A hobby servo has to ride on a sloping 10 mm wooden rod in a sculpture and pull a cord: 4 N normally, 19 N if it stalls. Please design the holder.

Take the rod's axis as x, from its foot. The servo's output is at x = 62 mm, 24 mm to the side and square to the rod; the undersides of its ears lie 0.6 mm below the rod's axis. Its body is 40.4 × 20 mm and its middle is at x = 72.1. The ear holes are 49.5 × 10 mm apart, and its lead comes out at the foot end. A separate cap closes over the rod at x = 72, with two screws 18 mm apart across it. All screws are 2.9 × 13 mm tapping screws; at the ears, 3 mm of that is used up above your part. The rod mustn't be drilled. Three a year, indoors.

The holder is a frame round the servo joined to a saddle under the rod, printed in one piece in PETG. Printing needs no tooling and makes window and groove in one go. It lies on its flat back, groove upward, so nothing needs support.

The body is 11 mm thick: the ear screws enter 10 mm and don't come through. Pilot holes are 2.3 mm for the 2.9 mm screws.

The window is 41.2 × 20.8 mm, 0.4 mm clear all round, with a 5 mm round notch at the foot end for the lead. The frame is 58 × 28 mm, which leaves 8.4 mm at the ends for the ear screws and 3.6 mm along the sides.

The saddle is 18 mm long and 25 mm wide. Its groove has the rod's 5 mm radius but is only 4.4 mm deep, so the cap's screws grip the rod before the faces meet.

The model, in CadQuery:

```python
"""Servo cradle. The rear rod lies along x; the window and holes take a standard servo, 40.4 x 20."""

import cadquery as cq

REAR_D = 10
SERVO_L = 40.4
SERVO_W = 20
SERVO_END = 10.1
SERVO_MID = SERVO_L / 2 - SERVO_END
EAR_PITCH = (49.5, 10)
CRADLE_T, CRADLE_L, CRADLE_W, WINDOW_PLAY, LEAD_NOTCH, PILOT_HOLE = 11, 58, 28, 0.8, 5, 2.3
SADDLE_AT, SADDLE_L, SADDLE_W, SADDLE_GAP, SADDLE_SCREWS = 72, 18, 25, 1.2, 18
SERVO_AT = (62, -24, -SADDLE_GAP / 2)  # its output, under the ears
EAR_HOLES = [
    (SERVO_MID + i * EAR_PITCH[0] / 2, j * EAR_PITCH[1] / 2) for i in (-1, 1) for j in (-1, 1)
]
SADDLE_HOLES = [(SADDLE_AT, y) for y in (-SADDLE_SCREWS / 2, SADDLE_SCREWS / 2)]

seat = SERVO_AT[2]
saddle = (
    cq.Workplane("XY", origin=(SADDLE_AT, 0, seat))
    .rect(SADDLE_L, SADDLE_W)
    .extrude(-CRADLE_T)
    .edges("|Z")
    .fillet(2)
)
rod = cq.Workplane("YZ").circle(REAR_D / 2).extrude(SADDLE_AT + SADDLE_L, both=True)

cradle = (
    cq.Workplane("XY", origin=SERVO_AT)
    .moveTo(SERVO_MID, 0)
    .rect(CRADLE_L, CRADLE_W)
    .extrude(-CRADLE_T)
    .edges("|Z")
    .fillet(3)
    .union(saddle)
    .cut(rod)
    .pushPoints([(SERVO_MID, 0)])
    .rect(SERVO_L + WINDOW_PLAY, SERVO_W + WINDOW_PLAY)
    .cutBlind(-CRADLE_T)
    .pushPoints([(-SERVO_END - WINDOW_PLAY / 2, 0)])
    .hole(LEAD_NOTCH)  # lets the servo's lead pass
    .pushPoints(EAR_HOLES)
    .hole(PILOT_HOLE)
    .copyWorkplane(cq.Workplane("XY", origin=(0, 0, seat)))
    .pushPoints(SADDLE_HOLES)
    .hole(PILOT_HOLE)
)

result = cradle
```
